One piece has to join a lamp's column to its base and let the 5 mm mains lead out sideways, hidden inside a flared sheet neck; it carries 6.2 N m, indoors, and 12,000 are needed a year. Taking the top of the base cover as zero, cover and iron ballast are 9.5 mm thick together with a 13 mm hole, and an M12 nut with washers, 13.8 mm high, clamps them from below. The neck's top is a 1 mm sheet with its underside at 35.5 mm, flat to 27 mm across and pierced 20.6 mm, and the column tube, tapped M20x1 and 20 mm deep, must press down on it at 36.5 mm, while the lead leaves the neck at a height of about 23.5 mm. A push-in rubber grommet for a 12 mm hole keeps the lead off the steel's edge on its way out of the piece.

Both clamps should go through solid metal, so a body 24 mm across stands on the cover and reaches up to the neck's underside. With 6.2 N m on it, its foot, a ring round the cover's 13 mm hole, stays closed from a preload of 6200 / ((24² + 13²) / (8 × 24)) = 1.6 kN, which an M12 stud gives easily.

Above the body a 20 mm land centres the neck. It stops 0.1 mm below the neck's top face, so the tube bears on the sheet and not on the land. An 18 mm long M20x1 spigot follows.

A 14 mm bore comes down from the top and meets a 12 mm side hole 20.5 mm above the cover. The lead turns there with room to spare, and before that the side hole takes a tommy bar for tightening the nut. Some 9 mm of solid steel remains below the bore.

It is turned from free-cutting steel, since nothing is brazed to it, and zinc plated because nobody sees it.

CAD program (OpenSCAD, mm):

```openscad
// Foot nipple, stud down. z = 0 is the table; the top of the base cover, the brief's zero, is at z = 44.5 (DECK_Z).

$fn = 96;
eps = 0.01;

RELIEF_W = 1.8;
LEAD = 0.7;
EDGE = 0.5;  // radius of turned corners
DECK_Z = 44.5;
NECK_T = 1;
NECK_Z = 81;
STUD_D = 12;
STUD_TIP_Z = 18;
POST_D = 24;
POST_BORE = 14; GROMMET_HOLE = 12; SIDE_HOLE_Z = 65; MOUTH_CHAMFER = 1;  // wide, so that the neck may stand 10 degrees off the side hole
LOWER_THREAD = 20;
LOWER_SPIGOT = 18;
POST_Z = NECK_Z - NECK_T;
FOOT_Z = NECK_Z - 0.1;  // the land that centres the neck ends below its face, so that the tube's end bears

post = POST_D / 2;
land = LOWER_THREAD / 2;
stud = STUD_D / 2;
top = FOOT_Z + LOWER_SPIGOT;
root = land - LEAD;

// Quarter turn of radius EDGE, clockwise from angle start
function corner(centre, start, steps = $fn / 4) = [
    for (i = [0 : steps])
        let (a = start - 90 * i / steps)
        centre + EDGE * [cos(a), sin(a)]
];

// Turned outside: stud, post, land and threaded spigot with its relief
module body() {
    rotate_extrude()
        polygon(concat(
            [
                [0, STUD_TIP_Z],
                [stud - LEAD, STUD_TIP_Z],
                [stud, STUD_TIP_Z + LEAD]
            ],
            corner([stud + EDGE, DECK_Z - EDGE], 180),
            [
                [post, DECK_Z],
                [post, POST_Z]
            ],
            corner([land + EDGE, POST_Z + EDGE], 270),
            [[land, FOOT_Z]],
            corner([root + EDGE, FOOT_Z + EDGE], 270),
            [
                [root, FOOT_Z + RELIEF_W],
                [land, FOOT_Z + RELIEF_W + LEAD],
                [land, top - LEAD],
                [root, top],
                [0, top]
            ]
        ));
}

// What a twist drill takes out, with the chamfer at the mouth
bore_r = POST_BORE / 2;
bore_z = SIDE_HOLE_Z - bore_r;

module bore() {
    rotate_extrude()
        polygon([
            [0, top + eps],
            [bore_r + MOUTH_CHAMFER + eps, top + eps],
            [bore_r, top - MOUTH_CHAMFER],
            [bore_r, bore_z],
            [0, bore_z - bore_r / tan(59)]
        ]);
}

module side_hole() {
    translate([0, 0, SIDE_HOLE_Z])
        rotate([0, 90, 0])
            cylinder(d = GROMMET_HOLE, h = post + eps);
}

difference() {
    body();
    bore();
    side_hole();
}
```
